Two wrist gears in a robot each need a short spindle that brings the drive to the gear's wave generator. One design must serve both. Datum: the generator-side face of the front bearing, forward toward the generator.

- Two bearings of bore 6, from 0 to −6 and from −7.5 to −13.5.
- Wave generator: hub bore 6, from 1 to 11, M3 set screw at 3. An end washer and M3 screw must pull it tight.
- Behind the bearings sits either a pulley, from −13.5 to −24.5 with its M3 set screw at −19.5, or a bevel gear, from −14 to −26 with its set screw at −18. Both have bore 6.
- Torque 0.5 N m peak, at up to 5,000 rpm.
- The generator must come off again for service.
- Runs in grease or under a closed cover.
- 1,200 a year.

Torque is no problem: counting only the 5.5 mm circle left beside a flat, 16 × 500 / (π × 5.5³) gives 15 MPa. Plain C45, turned in one chucking, is enough, and grease or the cover keeps rust away.

A Ø8 collar, 1 mm long, is the only step. It bears on the front bearing's inner ring and gives the generator its stop. The front tip ends at 10.5, which is 0.5 mm short of the hub, so the washer pulls on the hub and not on the shaft. An M3 thread, 5 mm deep, takes its screw.

Flats 0.5 mm deep lie under the set screws. They keep the hubs from slipping, and burrs from jamming them when they come off. The rear flat runs from −13.5 to the end at −24, so it serves the pulley's screw and the gear's alike.

The model, in build123d:

```python
"""Input shaft. Forward is up z, and the brief's datum lies at z = -5: add 5 to a z here to get the brief's figure."""

import functools
import math
from types import SimpleNamespace as Sizes
from build123d import *

PITCH = {3: 0.5, 4: 0.7, 5: 0.8, 6: 1, 8: 1.25, 10: 1.5, 12: 1.75}
TAP_DRILL = {3: 2.5, 4: 3.3, 5: 4.2, 6: 5, 8: 6.8, 10: 8.5, 12: 10.2}
POINT = 140  # drill point
FLAT = 0.5


def drive_sizes(**given):
    """A drive's sizes, and its stations along z: the output face is 0 and the motor lies below."""
    g = Sizes(**given)
    g.race = -g.land - g.bearing[2]  # the bearing's inner end
    g.boss_z = g.race - g.disc_t  # the cup's output face
    g.spigot_z = g.boss_z - 2.5  # the end of the flange's spigot, inside the cup
    g.seat = round(g.boss_z - g.cup, 1)  # the rigid ring's two faces
    g.back = round(g.seat - g.width, 1)
    g.hub_end = round(g.back - g.proud, 1)
    return g


G14 = drive_sizes(size=14, od=50, width=6, circle=44, count=6, first=0, m=3, pitch_d=35.6, cup=18.5, boss=23, boss_t=3, boss_bore=11, boss_circle=17, boss_count=6, boss_m=4,
                  proud=4, hub=14.6, shaft=6, key=0, grams=(45, 18, 27), bearing=(30, 55, 10), bearing_grams=(70, 50), seal=(40, 50, 5), land=14, disc_t=2.5, washer_t=1.5,
                  out_pilot=20, out_circle=31.5, out_count=4, out_m=5, out_depth=9, dowel=5, screws=Sizes(cup=14, ring=14, plate=25))
PULLEY_W = 10
INPUT_LENGTH = 18.5
COLLAR = (8, 1)


def half_section(profile):
    """The face to revolve about Z, from corners (radius, z); a third number breaks the corner, a negative one rounds it."""
    with BuildSketch(Plane.XZ) as face:
        with BuildLine():
            Polyline([p[:2] for p in profile], close=True)
        make_face()
        for r, z, size in [p for p in profile if len(p) == 3]:
            corner = face.vertices().sort_by_distance((r, z, 0))[0]
            chamfer(corner, size) if size > 0 else fillet(corner, -size)
    return face.sketch


def spun(profile):
    with BuildPart() as solid:
        revolve(half_section(profile), Axis.Z)
    return solid.part


def point_of(d):
    """The height of a drill's point."""
    return d / 2 / math.tan(math.radians(POINT / 2))


def hole(kind, d, depth, wall, **more):
    """A hole going down from z = 0, with the cutter that shapes it; wall: its corners (radius, z) from mouth to axis."""
    return Sizes(kind=kind, d=d, depth=depth, cutter=spun([(0, 0), *wall]), **more)


@functools.cache
def tapped(m, depth, through=0):
    """A blind one is drilled three pitches deeper than its thread."""
    core, end = TAP_DRILL[m], round(depth + 3 * PITCH[m], 1)
    floor = [(0, -depth)] if through else [(core / 2, -depth), (core / 2, -end), (0, -end - point_of(core))]
    return hole("tapped", m, depth, [(m / 2, 0), (m / 2, -depth), *floor], core=core, end=end, through=through)


HOLE_TABLE = []  # every hole that has been cut, with its places


def holes(kind, face, spots=((0, 0),)):
    """Cuts a hole at each spot of a face, in the part being built."""
    places = [face * Pos(*spot) for spot in spots]
    HOLE_TABLE.append((kind, places))
    with Locations(*places):
        add(kind.cutter, mode=Mode.SUBTRACT)


def top(z):
    return Pos(0, 0, z)


INNER_RACE = -G14.proud - COLLAR[1]
SHAFT_R, SHAFT_SEAT, SHAFT_TIP = G14.shaft / 2, PULLEY_W + 0.5, G14.width - 0.5
INPUT_SHAFT_PROFILE = [(0, SHAFT_TIP), (SHAFT_R, SHAFT_TIP, 0.3), (SHAFT_R, -G14.proud), (COLLAR[0] / 2, -G14.proud), (COLLAR[0] / 2, INNER_RACE), (SHAFT_R, INNER_RACE),
                       (SHAFT_R, -INPUT_LENGTH - SHAFT_SEAT, 0.3), (0, -INPUT_LENGTH - SHAFT_SEAT)]
INPUT_FLATS = [(-G14.proud + 0.5, SHAFT_TIP), (-INPUT_LENGTH - SHAFT_SEAT, -INPUT_LENGTH)]


def flats(spans, r):
    """Cuts a flat on +x over each span of the shaft being built."""
    for low, high in spans:
        with Locations((r - FLAT, 0, low)):
            Box(2, 2 * r, high - low, align=(Align.MIN, Align.CENTER, Align.MIN), mode=Mode.SUBTRACT)


with BuildPart() as shaft:
    revolve(half_section(INPUT_SHAFT_PROFILE), Axis.Z)
    flats(INPUT_FLATS, SHAFT_R)
    holes(tapped(3, 5), top(SHAFT_TIP))

result = shaft.part
```
